A hoist motor turning at 23 rpm drives its rope drum through this pinion, which meshes with a 64-tooth spur wheel of module 1.5 and 20° pressure angle at 60.75 mm between centres. Along the pinion's axis, from the outer face of its front bush, the wheel's teeth lie from 1 to 21 mm outward; inward, two 14 mm bushes lie at 0 to 12 and 16.5 to 31.5 mm, followed from 32.5 mm by a coupling of 14 mm bore that takes a 5 × 5 × 25 key, with the motor's shaft ending at 60.2 mm. It transmits 35 N m, or 52 N m when the motor stalls, greased and under a cover. One goes into each of the 150 hoists built a year.

Centre distance and wheel leave 17 teeth, on a 25.5 mm pitch circle. At stall they carry 52 / 0.01275 = 4,080 N. With a Lewis factor of 0.30, that is 4,080 / (20 × 1.5 × 0.30) = 450 MPa at the root, too much for plain steel. So it is heat-treated 42CrMo4, with induction-hardened teeth.

Teeth and shaft are one piece, turned and hobbed. A separate pinion would need a key inside a 21.75 mm root circle, leaving little wall. The overhung teeth bend the shank at about 180 MPa beside the bush.

The teeth are 22 mm long, so they cover the wheel's 20 mm with axial play to spare. They are cut 0.1 mm thin for backlash. The shank is ground to 13.96 mm to run in the bushes, and ends after 60 mm, half a millimetre short of the motor's shaft. Its keyway is 3 mm deep.

CAD program (CadQuery, mm):

```python
"""Pinion. z = 0 is the inner end of the teeth, 0.3 mm outward of the front bush's outer face; z points outward."""

from math import acos, cos, pi, radians, sin, tan
import cadquery as cq

SIDES = (-1, 1)  # right, left
LEAD = 0.5  # lead-in chamfer
RUN_FIT = 0.04  # taken off a shaft that runs in a bush
WINCH_IN = 40
WINCH_T = 6
WINCH_OUT = WINCH_IN + WINCH_T
MODULE = 1.5
PINION_TEETH = 17
BACKLASH = 0.1
GEAR_FACE = 20
PINION_BUSH = (14, 16, 12, 22)
MOTOR_KEY = (5, 25, 3)
PINION_KEY_AT = 1


def gear_outline(teeth):
    """Involute teeth of 20 degrees, the first on +x."""
    pitch = MODULE * teeth / 2
    base, tip, root = pitch * cos(radians(20)), pitch + MODULE, pitch - 1.25 * MODULE
    involute = lambda r: tan(acos(base / r)) - acos(base / r)
    half = lambda r: (pi * MODULE / 2 - BACKLASH) / (2 * pitch) + involute(pitch) - involute(max(r, base))
    polar = lambda r, a: cq.Vector(r * cos(a), r * sin(a), 0)
    neck = root + 0.3 * MODULE
    start = max(base, neck)
    radii = [start + (tip - start) * k / 4 for k in range(5)]
    foot = half(start) + 0.3 * MODULE / root
    tooth = []
    for s in SIDES:
        tooth.append(cq.Edge.makeSpline([polar(r, s * half(r)) for r in radii]))
        tangent = cq.Vector(s * sin(s * foot), -s * cos(s * foot), 0)
        tooth.append(cq.Edge.makeTangentArc(polar(root, s * foot), tangent, polar(neck, s * half(start))))
        if start > neck:
            tooth.append(cq.Edge.makeLine(polar(neck, s * half(start)), polar(start, s * half(start))))
    tooth.append(cq.Edge.makeLine(polar(tip, -half(tip)), polar(tip, half(tip))))
    tooth.append(cq.Edge.makeLine(polar(root, foot), polar(root, 2 * pi / teeth - foot)))
    origin, axis = cq.Vector(0, 0, 0), cq.Vector(0, 0, 1)
    return cq.Wire.assembleEdges(
        [edge.rotate(origin, axis, 360 * k / teeth) for k in range(teeth) for edge in tooth]
    )


def keyway(key, shaft, z):
    """The pocket for a parallel key on the +x side of a shaft along z."""
    floor = cq.Plane(origin=(shaft / 2 - key[2], 0, z), xDir=(0, 0, 1), normal=(1, 0, 0))
    return cq.Workplane(floor).slot2D(key[1], key[0]).extrude(key[0])


def pinion_shank():
    return (
        cq.Workplane("XY")
        .circle((PINION_BUSH[0] - RUN_FIT) / 2)
        .extrude(-60)
        .faces("<Z")
        .edges()
        .chamfer(LEAD)
    )


PINION_FROM = WINCH_OUT + 1.3

result = (
    cq.Workplane("XY")
    .add(gear_outline(PINION_TEETH))
    .toPending()
    .extrude(GEAR_FACE + 2)
    .union(pinion_shank())
    .cut(keyway(MOTOR_KEY, PINION_BUSH[0], PINION_KEY_AT - PINION_FROM))
)
```
